- Carries the rod eye of an air cylinder that tilts a plate by 2° either way.
- Datum: rear face of the 10 mm tilting plate, which has an 11 mm hole; an M10 lock nut, 11.4 mm high, fits on the far side.
- The eye is 13.8 mm wide with a 10 mm bushed bore. Its middle lies 65 mm behind the datum.
- On the way the stud passes a 50 mm hole in a fixed plate and moves 11 mm either way in it.
- The cylinder has a 32 mm bore and works at 6 bar: up to 482 N across the stud, reversing.
- A standard 10 mm circlip holds the eye.
- Wet and outdoors; one a year.

The force acts 65 mm from the plate, so this is a cantilever: 482 N × 65 mm = 31 N m. A 10 mm pin over that length would see about 320 MPa. I turn the stud from 304 bar with a 22 mm body, which brings it to 30 MPa and still leaves 3 mm in the 50 mm hole at full tilt.

The body is 58 mm long. Its end shoulder sits against the plate, and an M10 foot 23 mm long passes through to the lock nut with 1.6 mm to spare. Its 7.7 mm undercut is the weak spot: keeping the shoulder shut takes about 9 kN, 195 MPa, so the bar must be cold-drawn.

The journal is 9.95 mm in diameter. Between body and circlip it gives the 13.8 mm eye at least 0.4 mm of side play, so the eye cannot bind.

A 5 mm cross hole takes a tommy bar, which holds the round body while the nut is tightened.

The part in CadQuery (millimetres):

```python
"""Rod stud."""

import cadquery as cq

PLATE = 10
TILT_CYLINDER_Y = -75
STUD_FOOT = 23


def turned(points):
    """Revolves the outline (diameter, z) about z."""
    return (
        cq.Workplane("XZ")
        .polyline([(d / 2, z) for d, z in points])
        .close()
        .revolve(360, (0, 0, 0), (0, 1, 0))
    )


def tilt_stud(seat):
    """A stud with an M10 foot and a journal for a cylinder's eye, from seat on."""
    stud = turned([
        (0, -STUD_FOOT),
        (8.4, -STUD_FOOT),
        (10, 0.8 - STUD_FOOT),
        (10, -3),
        (7.7, -3),
        (7.7, 0),
        (22, 0),
        (22, seat),
        (9.95, seat),
        (9.95, seat + 14.2),
        (9.6, seat + 14.2),
        (9.6, seat + 15.5),
        (9.95, seat + 15.5),
        (9.95, seat + 17.5),
        (9, seat + 18),
        (0, seat + 18),
    ])
    # for a tommy bar
    bar = cq.Workplane("YZ", origin=(-11, 0, seat / 2)).circle(5 / 2).extrude(22)
    return stud.cut(bar)


ROD_STUD_SEAT = -TILT_CYLINDER_Y - PLATE - 7

result = tilt_stud(ROD_STUD_SEAT)
```
